- Covers the steel core that clamps the middle of a pump diaphragm, so that no metal meets the gas.
- Datum: the diaphragm's gas face, on the axis.
- Core: stainless, 49 mm across, its underside 0.85 mm above the datum but touching it inside 16 mm. Its domed top is 3.55 mm high at the edge and 4.75 at the axis. It has 4 mm holes: four at 7 mm radius, ten at 16.
- The diaphragm is held out to 25.5 mm radius and flexes beyond.
- Chamber roof at top of stroke: 5.9 mm above the datum at the axis, 4.8 at 25.5 mm radius, 2.1 at its 29 mm wall.
- Moves 8 mm, 1400 times a minute, rocking up to 2.7°.
- Solvent and HCl vapour, vacuum, about 60 °C.
- 3,000 a year.

ETFE resists these vapours and can be injection moulded straight over the core, which PTFE can't.

Vacuum can pull the skin off the steel: 0.1 MPa on a 49 mm disc is 189 N. The plastic runs through all 14 holes. The inner four end mostly on the core's bare face, so I count only the outer ten, which tie top to bottom. Their 126 mm² sees about 1.5 MPa.

The skin is about 0.85 mm thick, above and below. The dome ends 5.6 mm high at the axis, leaving 0.3 mm to the roof, since any more space there is gas the pump can't expel.

Outside the core a plastic rim runs on to 28.5 mm radius, 0.5 mm short of the wall. Around 25.5 mm radius its underside curves up at R16, so the diaphragm rolls onto it instead of creasing at an edge.

CAD program (FreeCAD, mm):

```python
"""Clamping disc."""

from math import cos, pi, radians, sin, tan, asin
import FreeCAD as App
import Part
from FreeCAD import Vector

CLAMP_R = 25.5
FLARE_W = 3
FLARE = 18
ROLL_R = 16
DISC_R, FLARE_H = CLAMP_R + FLARE_W, FLARE_W * tan(radians(FLARE))
DISC_RIM = 2
DOME_R = 25.5
DISC_EDGE = 4.4
DISC_H = 5.6
SKIN = 0.85
DISC_RIVET_D, DISC_RIVETS = 4, [(7, 4), (16, 10)]  # radius and count of each ring


def round_corner(before, corner, after, radius):
    back = (before - corner).normalize()
    ahead = (after - corner).normalize()
    half = back.getAngle(ahead) / 2
    start = corner + back * (radius / tan(half))
    end = corner + ahead * (radius / tan(half))
    middle = corner + (back + ahead).normalize() * (radius / sin(half) - radius)
    return start, middle, end


def domed(height, *outline):
    """A solid of revolution about z from (radius, height) corners, closed by a spherical dome from the last corner to the axis; a third number rounds the corner."""
    top = Vector(0, 0, height)
    points = [Vector(corner[0], 0, corner[1]) for corner in outline]
    edges = []
    last = top
    for i, corner in enumerate(outline):
        if len(corner) == 3:
            start, middle, end = round_corner(points[i - 1], points[i], points[i + 1], corner[2])
            edges.append(Part.LineSegment(last, start).toShape())
            edges.append(Part.Arc(start, middle, end).toShape())
            last = end
        else:
            edges.append(Part.LineSegment(last, points[i]).toShape())
            last = points[i]

    drop = height - last.z
    sphere_r = (last.x ** 2 + drop ** 2) / (2 * drop)
    half = asin(last.x / sphere_r) / 2
    middle = Vector(sphere_r * sin(half), 0, height - sphere_r * (1 - cos(half)))
    edges.append(Part.Arc(last, middle, top).toShape())
    return Part.Face(Part.Wire(edges)).revolve(Vector(0, 0, 0), Vector(0, 0, 1), 360)


def make_disc_core():  # bare only underneath, inside 8 mm radius, where it lies on the diaphragm
    core = domed(DISC_H - SKIN, (0, 0), (8, 0), (8, SKIN), (DOME_R - 1, SKIN), (DOME_R - 1, DISC_EDGE - SKIN))
    rivets = []
    for radius, count in DISC_RIVETS:  # the plastic rivets itself through these, which holds its skin down against vacuum
        for i in range(count):
            angle = 2 * pi * i / count
            centre = Vector(radius * cos(angle), radius * sin(angle), 0)
            rivets.append(Part.makeCylinder(DISC_RIVET_D / 2, DISC_H, centre))
    return core.cut(rivets)


disc = domed(DISC_H, (0, 0), (CLAMP_R, 0, ROLL_R), (DISC_R, FLARE_H, 0.6), (DISC_R, DISC_RIM), (DOME_R, DISC_EDGE))
disc = disc.cut(make_disc_core())

result = disc
Part.show(result)
```
